On a laser pocket machine an air cylinder lifts the cutting head 25 mm with about 42 N, and this part joins the head to the cylinder's plate. Counting from the beam axis at the plate's underside (x right, y to the rear, z up), the plate has M4 holes at x −7 and 17, y 36; a 26 mm beam tube stands on the axis and a 32 mm fume tube at x −71, both upright and adjustable in height; a clear guard bears on a front face at y −27, with M4 screws at x −52 and −20, z −11. The sewing head's wall stands at x 34 and the nozzle begins at z −34; the focus must hold its height through smoke and constant short strokes, and 300 are built a year.

Two parallel tubes at a fixed distance call for two bores in one piece, made in one set-up. I mill it from aluminium 6061-T6, because a cylinder with only 42 N shouldn't lift much weight.

The block is 21 mm thick, which guides each tube over a useful length and stays 13 mm clear of the nozzle. The beam tube's bore has 0.1 mm of clearance, because its tilt would move the focus. The fume tube's has 0.3 mm.

An M6 set screw from the front holds each tube, so the beam tube can slide to set the focus and then be locked. The front wall is at least 10 mm thick there, which gives the screws enough thread.

A tab at the rear reaches under the cylinder's plate. Its two M4 screws go up from below, with their heads sunk 2 mm. The right side ends at x 25, 9 mm from the sewing head.

CAD program (CadQuery, mm):

```python
"""Nozzle block. It counts from the needle hole in the top of the work table: the beam axis stands at x -122, y 0, and the underside of the cylinder's plate lies at z 125."""

import math
import cadquery as cq

HEAD_X = (-88, 42)
LASER_X = -122
FUME_X = -193
BEAM_TUBE_D = 26
FUME_D = 32
NOZZLE_BLOCK_Z = (104, 125)
NOZZLE_BLOCK_R = 27

PITCH = {2.5: 0.45, 3: 0.5, 4: 0.7, 5: 0.8, 6: 1, 8: 1.25, 10: 1.5, 12: 1.75}
CLEARANCE = {3: 3.4, 4: 4.5, 5: 5.5, 6: 6.6, 8: 9, 4.8: 5.5, 6.3: 6.6}
COUNTERBORE = {3: 6.5, 4: 8, 5: 10, 6: 11, 8: 15}

SCREW_Z = 114


def tapped(point, d, depth):
    """A blind tapped hole going back from point: the thread, and the tap drill beyond it."""
    pitch = PITCH[d]
    core = round(d - pitch + 0.01, 1) / 2
    floor = depth + 2 * pitch
    return (
        cq.Workplane("XY", origin=point)
        .polyline([(0, 0), (d / 2, 0), (d / 2, depth), (core, depth), (core, floor), (0, floor + core * 0.6)])
        .close()
        .revolve(360, (0, 0, 0), (0, 1, 0))
    )


def make_nozzle_block():
    r = NOZZLE_BLOCK_R
    bottom, top = NOZZLE_BLOCK_Z
    holder = (
        cq.Workplane("XY", origin=(0, 0, bottom))
        .polyline([(FUME_X - r, -r), (-97, -r), (-97, 48), (-140, 48), (-140, r), (FUME_X - r, r)])
        .close()
        .extrude(top - bottom)
    )
    holder = holder.edges("|Z and <X").fillet(r - 0.1)
    holder = holder.edges("|Z and >X and <Y").fillet(6)
    holder = holder.edges("|Z and >Y").fillet(4)
    holder = holder.edges(cq.selectors.NearestToPointSelector((-140, r, (bottom + top) / 2))).fillet(5)

    # Bores for the beam tube and the fume tube
    for x, d in [(LASER_X, BEAM_TUBE_D + 0.1), (FUME_X, FUME_D + 0.3)]:
        holder = holder.cut(cq.Workplane("XY").center(x, 0).circle(d / 2).extrude(top + 1))

    # Tube set screws, M6, from the front into the bores
    holder = holder.cut(
        cq.Workplane("XZ", origin=(0, 0, SCREW_Z))
        .pushPoints([(LASER_X, 0), (FUME_X, 0)])
        .circle(6 / 2)
        .extrude(r + 1)
    )

    # Sheath screws, M4x10 through a 2 mm sheath
    depth = math.ceil(10 - 2 + 1.5 * PITCH[4])
    for x in (-174, -142):
        holder = holder.cut(tapped((x, -r, SCREW_Z), 4, depth))

    # Nozzle block screws, M4x25, with their heads sunk in the underside
    return (
        holder.faces("<Z")
        .workplane(origin=(HEAD_X[0] - 29, 36, bottom))
        .pushPoints([(-12, 0), (12, 0)])
        .cboreHole(CLEARANCE[4], COUNTERBORE[4], 2)
    )


result = make_nozzle_block()
```
